The moving half of a laser head's height slide links a rail block, a ball nut and the head. Datum: nozzle tip at mid-travel; x forward, z up.

The rail block's top is at x -92, with M4 threads at y ±13, z 145 and 171. The ball screw's axis is at x -76, y 0. Its nut hangs from a flange at z 183: body 20 mm across and 28 mm long, M3 screws at y ±15. The head's back lies on x -31 and is held by four M4 screws at y ±24, z 166 and 200.

All this moves ±15 mm in a housing whose pocket is 52 mm wide, from z 110 to 206, and opens at x -44.5. The pocket must stay covered over the whole travel. Below z 125 the pocket's end serves as the stop. The screw pushes with up to 1,500 N. 300 a year.

Two shapes in one piece answer this: a block inside the pocket and a plate in front of it. Milling from 6061-T6 gives both, with the rail and head faces parallel.

The plate is 60 mm wide and 13 mm thick, and runs 0.5 mm in front of the housing. It reaches from z 93 to 223. At either end of the 15 mm travel it still overlaps the pocket by 2 mm.

The block is 39 mm wide, so it has 6.5 mm on each side, and its lower end at z 125 meets the stop. A 20 mm bore takes the nut close to the rail, which keeps the tilting moment small.

The rail block's screws go in from the front, with their heads sunk to x -62. They pass the nut's bore with only 0.75 mm of metal between, so these holes must be drilled true.

The model, in build123d:

```python
"""Carriage."""

import math
from collections import namedtuple
from build123d import *

Cut = namedtuple("Cut", "kind at out d depth core lead fine run", defaults=[0, 0, 0, None])  # fine: the pitch of a fine thread; run: from a slot's middle to the centre of one end
PITCH = {3: 0.5, 4: 0.7, 5: 0.8, 6: 1, 8: 1.25, 10: 1.5, 12: 1.75, 16: 2, 20: 1.5, 25: 1.5, 32: 1, 36: 1.5}
CLEAR = {3: 3.4, 4: 4.5, 5: 5.5, 6: 6.6, 8: 9, 10: 11, 12: 13.5, 16: 18, 20: 22}
SINK = {3: 6.2, 4: 8, 5: 9.5, 6: 11, 8: 15, 10: 18, 12: 20}
FACED = ("back face", "spot face")


def polar(r, angle, about=(0, 0)):
    return about[0] + r * math.cos(math.radians(angle)), about[1] + r * math.sin(math.radians(angle))


def corners(a, b, about=(0, 0)):
    return [(about[0] + i * a, about[1] + j * b) for i, j in ((1, 1), (-1, 1), (-1, -1), (1, -1))]


def normal(way):
    if isinstance(way, Plane):
        return way.z_dir
    return Vector(*(float(way[0] + "1") * (k == way[1]) for k in "XYZ"))


def spot(way, level, p=(0, 0)):
    """A point on the face that looks along way ("+Y", or a Plane); p holds its other two coordinates."""
    if isinstance(way, Plane):
        return way.from_local_coords((*p, level))
    return Vector({"X": (level, *p), "Y": (p[0], level, p[1]), "Z": (*p, level)}[way[-1]])


def cuts_of(kind):
    return lambda way, level, points, d, depth, core=0: [Cut(kind, spot(way, level, p), normal(way), d, depth, core) for p in points]


drilled, tapped, threaded, reamed, sunk, countersunk, seat, bored, spigot = map(cuts_of, ("drill", "tap", "tap through", "ream", "sink", "countersink", "seat", "bore", "spigot"))


def pitch_of(cut):
    return cut.fine or PITCH[cut.d]


def counterbored(way, top, head, bottom, points, screw):
    """Holes for cap screws; long ones are drilled from both sides."""
    d, long = CLEAR[screw], abs(head - bottom)
    holes = drilled(way, head, points, d, long if long < 9.5 * d else long / 2)
    behind = [c._replace(at=c.at - c.out * long, out=-c.out) for c in holes if c.depth < long]
    return sunk(way, top, points, SINK[screw], abs(top - head)) + holes + behind


SLIDE_FLOOR = -116
SLIDE_FRONT = -44.5
SCREW_AT = (-76, 0)
CARRIAGE_AT = 158
CARRIAGE_BOTTOM = 125
CARRIAGE_TOP = 183
STROKE = 15
SLIDE_POCKET = (CARRIAGE_BOTTOM - STROKE, CARRIAGE_TOP + 8 + STROKE)
BLOCK_SCREWS = corners(13, 13, (0, CARRIAGE_AT))
BLOCK_TOP = SLIDE_FLOOR + 24
NUT_SCREWS = [(SCREW_AT[0], y) for y in (-15, 15)]
HEAD_HALF = 31
HEAD_SCREWS = [(y, z) for y in (-24, 24) for z in (166, 200)]
CARRIAGE_PLATE = (SLIDE_FRONT + 0.5, SLIDE_POCKET[0] - STROKE - 2, SLIDE_POCKET[1] + STROKE + 2)  # back, bottom, top: it shuts the pocket over the whole stroke
CARRIAGE_CUTS = [*reamed("-Z", CARRIAGE_BOTTOM, [SCREW_AT], 20, CARRIAGE_TOP - CARRIAGE_BOTTOM), *tapped("+Z", CARRIAGE_TOP, NUT_SCREWS, 3, 6.5),
                 *counterbored("+X", -HEAD_HALF, -62, BLOCK_TOP, BLOCK_SCREWS, 4), *threaded("+X", -HEAD_HALF, HEAD_SCREWS, 4, 13)]


def outline(points, r=0):
    face = Face(Wire.make_polygon([Vector(p) for p in points]))
    face = face if face.normal_at().Z > 0 else Face(Wire.make_polygon([Vector(p) for p in points[::-1]]))
    return face.fillet_2d(r, face.vertices()) if r else face


def oblong(wide, high, r=0, about=(0, 0)):
    return outline(corners(wide / 2, high / 2, about), r)


def span(a0, a1, b0, b1, r=0):
    return oblong(abs(a1 - a0), abs(b1 - b0), r, ((a0 + a1) / 2, (b0 + b1) / 2))


def disc(d, about=(0, 0)):
    return Face(Wire.make_circle(d / 2, Plane((*about, 0))))


def belt_round(lobes, less=0):
    """The outline drawn taut round circles (a, b, radius), which are listed anticlockwise."""
    lobes = [(a, b, r - less) for a, b, r in lobes]
    pairs = list(zip(lobes, lobes[1:] + lobes[:1]))
    leave = [math.degrees(math.atan2(q[1] - p[1], q[0] - p[0]) - math.acos((p[2] - q[2]) / math.dist(p[:2], q[:2]))) for p, q in pairs]
    edges = []
    for k, (p, q) in enumerate(pairs):
        wrap = (leave[k] - leave[k - 1]) % 360
        edges.append(Edge.make_three_point_arc(*(polar(p[2], leave[k - 1] + wrap * t, p) for t in (0, 0.5, 1))))
        edges.append(Edge.make_line(polar(p[2], leave[k], p), polar(q[2], leave[k], q)))
    return Face(Wire(edges))


def slot(wide, travel, about=(0, 0), swing=0):
    """The room of a round pin that moves by travel each way."""
    return belt_round([(*polar(s * travel, swing, about), wide / 2) for s in (1, -1)])


def lay(axis, level, sketch):
    plane = axis.offset(level) if isinstance(axis, Plane) else {"X": Plane.YZ.offset(level), "Y": Plane.XZ.offset(-level), "Z": Plane.XY.offset(level)}[axis]
    return plane * sketch


def slab(axis, start, end, sketch, mode=Mode.ADD):
    """Extrudes one sketch or several along an axis, from one level to another."""
    along = spot(axis, end) - spot(axis, start)
    extrude([lay(axis, start, s) for s in (sketch if isinstance(sketch, list) else [sketch])], along.length, along.normalized(), mode=mode)


def cutter(cut):
    """The room that one hole, seat or spigot takes, with its mouth at z = 0."""
    r, deep, over, point = cut.d / 2, -cut.depth, 0.01, 0.6
    if cut.kind == "slot":
        return Solid.extrude(slot(cut.d, cut.run.length), (0, 0, deep))
    if cut.kind in FACED:
        return Solid.extrude(oblong(cut.d, cut.d, cut.core) if cut.core else disc(cut.d), (0, 0, deep))
    if cut.kind == "tap":
        core, floor = round(cut.d - pitch_of(cut), 1) / 2, deep - 2 * pitch_of(cut)
        section = [(0, over), (r, over), (r, deep), (core, deep), (core, floor), (0, floor - point * core * (cut.d < 25))]
    elif cut.kind == "ream" and cut.d <= max(13, 2 * cut.depth):
        drill = r - 0.04
        section = [(0, over), (r, over), (r, deep), (drill, deep), (drill, deep - 0.95), (0, deep - 1 - point * (drill - 0.06))]
    elif cut.kind == "ream":
        section = [(0, over), (r, over), (r, deep), (r - 0.25, deep), (r - 0.25, deep - 1), (0, deep - 1)]
    elif cut.kind == "countersink":
        section = [(0, over), (cut.core / 2 + over, over), (r, r - cut.core / 2), (r, deep - over), (0, deep - over)]
    else:
        deep -= over * (cut.kind in ("drill", "tap through"))
        section = [(cut.core / 2, 0), *[(r + cut.lead, 0)] * bool(cut.lead), (r, -cut.lead), (r, deep), (cut.core / 2, deep)]
    return Solid.revolve(Plane.XZ * outline(section), 360, Axis.Z)


def bore(cuts):
    for kind in dict.fromkeys((c.kind, c.d) for c in cuts):
        add([Plane(c.at, x_dir=c.run, z_dir=c.out).location * cutter(c) for c in cuts if (c.kind, c.d) == kind], mode=Mode.SUBTRACT)


cuts = CARRIAGE_CUTS

back, bottom, top = CARRIAGE_PLATE
with BuildPart() as carriage:
    slab("X", back, -HEAD_HALF, span(-30, 30, bottom, top, 3))
    slab("X", BLOCK_TOP, back, span(-19.5, 19.5, CARRIAGE_BOTTOM, CARRIAGE_TOP))
    bore(cuts)

result = carriage.part
```
